A torch lifter's moving block hangs on a lead nut and carries the torch's tube.

Datum: screw axis and block's underside; x sideways, y back, z up, mm.
- Guides: 8 mm rods at x ±21, in pressed bushes 12 outside, 12 long, two per rod.
- Nut: 25.8 wide, 12 high, 10.1 to front and back of the axis, on a 12 mm screw. It sinks 6 mm as the torch lands, against a 16 mm spring on the tube.
- Tube: 19.54 mm press end, from below, also secured by an M4 set screw.
- Limit switches, pressed near each end of travel and beyond: rollers at y 18.3 to 21.3, free at x 1.6, switching at 3.6, never past 4.4.
- Touch switch on the front: M1.6 screws 6.5 apart, about x −10, z 38.5.
- Room: x ±30, y −22 to 23; beyond x 11 the limit switches and their screw heads reach forward to y 14.6, and the block passes them.
- Load: 270 N upward, 69 mm in front.
- 300 a year.

Five functions share one axis system, so the block is milled from solid 6061-T6 and anodised black. It measures 58 x 28 x 46 mm, plus a rib behind.

The height spreads the bushes: their centres are 34 mm apart. A torch driven onto a plate gives 270 x 69 = 18.6 N·m, or 548 N at each level, shared by two rods. The bush bores and tube seat are cut together from below, to keep the tube parallel to the rods.

A window in the front takes the nut. It is 18 mm high for the 12 mm nut, which gives the 6 mm float. It is 26 mm wide and leaves 2 mm to the bush bores.

The tube seat is 19.5 mm in diameter and 16 mm deep. Above it a 16.5 mm bore clears spring and screw.

The rear rib works the limit switches. Its face at x 4 lies midway between switching and overtravel, and a 6 mm ramp at each end presses the roller in as the block arrives.

The part in FreeCAD (millimetres):

```python
"""Lifter slide. Hangs on the lead nut. If the torch lands, the nut sinks in the window against its spring and lets the touch switch go."""

import FreeCAD as App
import Part
from FreeCAD import Vector

GUIDE_X = 21
BUSH_D = 12
SLIDE_W, SLIDE_FRONT, SLIDE_BACK, SLIDE_H = 58, -14, 14, 46
CAM_W, CAM_BACK, CAM_RAMP, CAM_RISE = 8, 22, 6, 3.5  # a rib on the slide, which runs on past the limit switches' rollers
WINDOW_W, WINDOW_Z, WINDOW_R, WINDOW_BACK, NUT_H, FLOAT = 26, 16, 3.2, 10.2, 12, 6
WINDOW_H = NUT_H + FLOAT
FLOAT_D = 16
FLOAT_BORE = FLOAT_D + 0.5
SWITCH_PITCH = 6.5
TOUCH_AT = (-10, 38.5)
TUBE_SEAT = 19.5
UP = Vector(0, 0, 1)
BACK = Vector(0, 1, 0)
CORE = {1.6: 1.25, 3: 2.5, 4: 3.3, 5: 4.2, 6: 5, 8: 6.8, 10: 9}


def plain(at, along, d, depth):
    return [Part.makeCylinder(d / 2, depth, Vector(*p), along) for p in at]


def tapped(at, along, m, thread, depth=None):
    """Tapped right through, or blind where a drilled depth is given."""
    holes = plain(at, along, m, thread)
    if depth and depth > thread:
        holes = plain(at, along, CORE[m], depth) + holes
    return holes


SLIDE_HOLES = [
    *plain([(x, 0, 0) for x in (-GUIDE_X, GUIDE_X)], UP, BUSH_D, SLIDE_H),
    *plain([(0, 0, 0)], UP, FLOAT_BORE, SLIDE_H),
    *tapped([(TOUCH_AT[0] + s * SWITCH_PITCH / 2, SLIDE_FRONT, TOUCH_AT[1]) for s in (-1, 1)], BACK, 1.6, 5, 6.5),
    *tapped([(0, SLIDE_FRONT, WINDOW_Z / 2)], BACK, 4, 5)]


def slide_body():
    body = Part.makeBox(SLIDE_W, SLIDE_BACK - SLIDE_FRONT, SLIDE_H, Vector(-SLIDE_W / 2, SLIDE_FRONT, 0))
    corners = [e for e in body.Edges
               if e.BoundBox.ZLength > SLIDE_H / 2 and e.CenterOfMass.y < SLIDE_FRONT + 0.01]
    return body.makeFillet(2, corners)


def slide_cam():
    """In x and z: a ramp at each end presses a limit switch, and the flat between them keeps it pressed."""
    side, low = CAM_W / 2, CAM_W / 2 - CAM_RISE
    points = [(-side, 0), (low, 0), (side, CAM_RAMP), (side, SLIDE_H - CAM_RAMP), (low, SLIDE_H), (-side, SLIDE_H), (-side, 0)]
    cam = Part.Face(Part.makePolygon([Vector(x, SLIDE_BACK, z) for x, z in points]))
    return cam.extrude(Vector(0, CAM_BACK - SLIDE_BACK, 0))


def slide_window():
    depth = WINDOW_BACK - SLIDE_FRONT
    window = Part.makeBox(WINDOW_W, depth, WINDOW_H, Vector(-WINDOW_W / 2, SLIDE_FRONT, WINDOW_Z))
    return window.makeFillet(WINDOW_R, [e for e in window.Edges if e.BoundBox.YLength > depth / 2])


slide = slide_body().fuse(slide_cam()).removeSplitter()
slide = slide.cut(slide_window())
slide = slide.cut(Part.makeCylinder(TUBE_SEAT / 2, WINDOW_Z))
for hole in SLIDE_HOLES:
    slide = slide.cut(hole)

result = slide.removeSplitter()
Part.show(result)
```
